Three single-core 13.8 kV cables enter a substation through its end wall. This part closes the opening in the wall and holds the cables' glands. The datum is the middle of the opening.

- The wall is a 2 mm steel panel with an opening 260 mm wide and 80 mm high. A rubber gasket lies between it and this part, on the outside.
- M6 bolts pass through the panel at ±145 mm across and ±55 mm up.
- The glands are M50 × 1.5, at −90, 0 and 90 mm on the middle line. They have 15 mm of thread below the shoulder, and lock nuts 7 mm thick and 57 mm across flats.
- Each cable carries 84 A alternating current continuously. The part mustn't heat up from it.
- Driving rain must stay out.
- One is fitted to each of 40 substations a year.

Steel that closes round one single-core cable is magnetised by its current and gets warm. The wall's opening surrounds all three cables, whose currents cancel, but this plate surrounds each of them alone. It is therefore aluminium, 5052-H32, which isn't magnetic and stands the weather bare.

A flat laser-cut plate is enough, 4 mm thick. With the 7 mm lock nut it takes up 11 of the gland's 15 mm of thread.

The plate is 320 × 140, so it laps the opening by 30 mm all round. The gasket seals on this lap, and the four 6.6 mm bolt holes lie in its middle. The gland holes are 50.4 mm. At 90 mm pitch at least 24 mm stays free between neighbouring nuts for a spanner.

CAD program (build123d, mm):

```python
"""Gland plate."""

from build123d import *

ENTRY_GLANDS = [k * 90 for k in (-1, 0, 1)]
GLAND_D = 50
GLAND_T = 4
GLAND_WINDOW = 80
GLAND_RIM = 30
CLEAR = {5: 5.5, 6: 6.6, 8: 9, 10: 11, 12: 13.5, 16: 17.5, 20: 22}  # clearance holes
UP = (Align.CENTER, Align.CENTER, Align.MIN)
BOTH = (-1, 1)


def corners(width, height, centre=(0, 0)):
    return [(centre[0] + i * width / 2, centre[1] + j * height / 2) for i in BOTH for j in BOTH]


def pierce(d, *points):
    """Holes right through, along z."""
    with Locations(*points):
        Hole(d / 2)


def gland_layout(glands):
    """The opening under a row of glands, the size of their plate, and its bolts."""
    opening = (max(glands) - min(glands) + GLAND_WINDOW, GLAND_WINDOW)
    return opening, [size + 2 * GLAND_RIM for size in opening], corners(*(size + GLAND_RIM for size in opening))


glands = ENTRY_GLANDS

_, size, bolts = gland_layout(glands)
with BuildPart() as part:
    Box(*size, GLAND_T, align=UP)
    pierce(GLAND_D + 0.4, *((x, 0) for x in glands))
    pierce(CLEAR[6], *bolts)

result = part.part
```
